A patient works a hand control that lies in a wire holder in front of an armrest. The holder bears it ahead of the keys only, so it would tip when the rear keys are pressed. Add a support behind the keys.

Datum: middle of the control's rear end, at its underside; x forward, y left, z up.
- The control is 88 mm wide. Its underside is flat from x = 5 to 10, then rises into a finger hollow.
- The holder's side wire is 6 mm stainless. It runs at y = 47.7 and rises forward at 6.5 degrees, its axis at z = 30.4 where x = 0. The support may be fixed to it for good, anywhere behind x = 10.
- A firm press puts 40 N on the support, up to 68 mm from the side wire.
- The control is lifted out upward.
- Fingers reach here: no sharp edges, easy to wipe.
- 400 a year.

One bent wire does the job: a length along the holder's side wire, a drop beside the control and a bar across under it. It is open above, so the control still lifts out.

The size follows from the press: 40 N × 68 mm = 2.7 N m. In 6 mm wire that gives 2,720 / (π × 6³ / 32) = 128 MPa. 5 mm wire would see 222 MPa, above the yield of 304 stainless at about 210 MPa.

The first length lies directly under the side wire, at the same slope, from x = −30 forward. About 30 mm of it stays straight for the weld. At x = 8 the wire turns down, with bends of 7.5 mm radius to its middle line, and crosses with its top at z = 0. There it touches the flat strip of the underside, clear of the finger hollow.

The cross bar ends at y = −30, well past the control's middle, so keys on both sides are supported. It is painted after welding.

Cut square, the wire's two ends would have sharp rims where fingers reach. Each rim is therefore rounded to a radius of 1 mm, before the wire is welded on.

The model, in CadQuery:

```python
"""Control rest. The axes point as in the brief, but the origin differs: the brief's datum lies at (120, 0, -26) here."""

from math import atan2, cos, tan
import cadquery as cq

SHELL_PLATE_T = 4
WIRE_D, WIRE_R, WIRE_ROOT, WIRE_X, WIRE_RISE, HOSE_D, HOSE_GRIP = 6, 7.5, 20, 186, 12, 8.4, 0.5
REST_ROOT, REST_X, REST_END = 90, 128, -30
RIM_R = 1  # on both ends of the wire, where fingers reach
CONTROL_Z = -12
CONTROL_W = 88
CONTROL_BELLY = [(12, -14), (34, -8), (56, -17), (76, -17), (97, -13), (120, -26)]  # two hollows for the fingers

WIRE_Y = (CONTROL_W + HOSE_D) / 2 - HOSE_GRIP
WIRE_Z = -SHELL_PLATE_T - WIRE_D / 2
HOLDER_SLOPE, REST_LOW = atan2(WIRE_RISE - WIRE_Z, WIRE_X - WIRE_ROOT), CONTROL_Z + CONTROL_BELLY[0][1] - WIRE_D / 2
REST_PATH = [*((x, WIRE_Y, WIRE_Z + (x - WIRE_ROOT) * tan(HOLDER_SLOPE) - WIRE_D / cos(HOLDER_SLOPE)) for x in (REST_ROOT, REST_X)), (REST_X, WIRE_Y, REST_LOW), (REST_X, REST_END, REST_LOW)]
points = [cq.Vector(*p) for p in REST_PATH]

path = cq.Wire.makePolygon(points).fillet(WIRE_R)
rod = (
    cq.Workplane(cq.Plane(origin=points[0], normal=points[1] - points[0]))
    .circle(WIRE_D / 2)
    .sweep(path)
    .faces("%PLANE")
    .edges()
    .fillet(RIM_R)
)

result = rod
```
